Each phase of this motor has four coils in parallel, and one conductor has to feed them all from a single lead. Three are stacked on the motor's axis, one a phase, each turned 30° from the last. Datum: the axis, with the ring's first tooth at 0°.

- Coil ends: 1.4 across, 45.5 out along the tooth's centre line and 7.5 to its counterclockwise side, repeating every 90°.
- Lead: 2.5 mm² copper, arriving parallel to the axis, 45.5 out on the first tooth's centre line.
- Other ends pass by, among them one 7.5 to the clockwise side of every tooth.
- Insulating rings, 100 inside and 116 outside, lie between the conductors.
- 10 A in all, 45 A in peaks.
- Soldered and potted; 12,000 a year.

Because the phases follow each other every 30°, one shape serves all three, and one compound die makes 12,000 a year from copper strip.

The band is 5 wide and 1 thick, from 103 to 113, so the insulating rings overlap it by 1.5 mm at both edges. Its busiest stretch, from the lead to the nearest coil, carries that coil's 11 A and about half of the other three's 34 A: 28 A at the peak, or 5.6 A/mm².

Four lugs, 4.6 wide with 1.5 holes, reach in to the coil ends. The lead has a lug of its own on the tooth's centre line, 5.6 wide, because its hole is larger at 2.2 and it carries the whole current. It stays 4 mm from the foreign coil end on its clockwise side, a gap that the potting fills.

The part in CadQuery (millimetres):

```python
"""Phase ring."""

import cadquery as cq

TEETH = 12
TAIL_AT = 45.5
TAIL_SIDE = 7.5
RING_BORE, RING_D, RING_T, RING_LUG_W, TAIL_HOLE, TERMINAL_HOLE = 103, 113, 1, 4.6, 1.5, 2.2
lugs = TEETH // 3
side = 1
terminal = True

reach = (RING_BORE + RING_D) / 4


def lug(y, width, hole):
    return (
        cq.Workplane("XY")
        .moveTo((TAIL_AT + reach - 1) / 2, y)
        .slot2D(reach - 1 - TAIL_AT + width, width)
        .moveTo(TAIL_AT, y)
        .circle(hole / 2)
        .extrude(RING_T)
    )


ring = cq.Workplane("XY").circle(RING_D / 2).circle(RING_BORE / 2).extrude(RING_T)
tail = lug(side * TAIL_SIDE, RING_LUG_W, TAIL_HOLE)
for i in range(lugs):
    ring = ring.union(tail.rotate((0, 0, 0), (0, 0, 1), i * 360 / lugs))
if terminal:
    ring = ring.union(lug(0, RING_LUG_W + 1, TERMINAL_HOLE))

result = ring
```
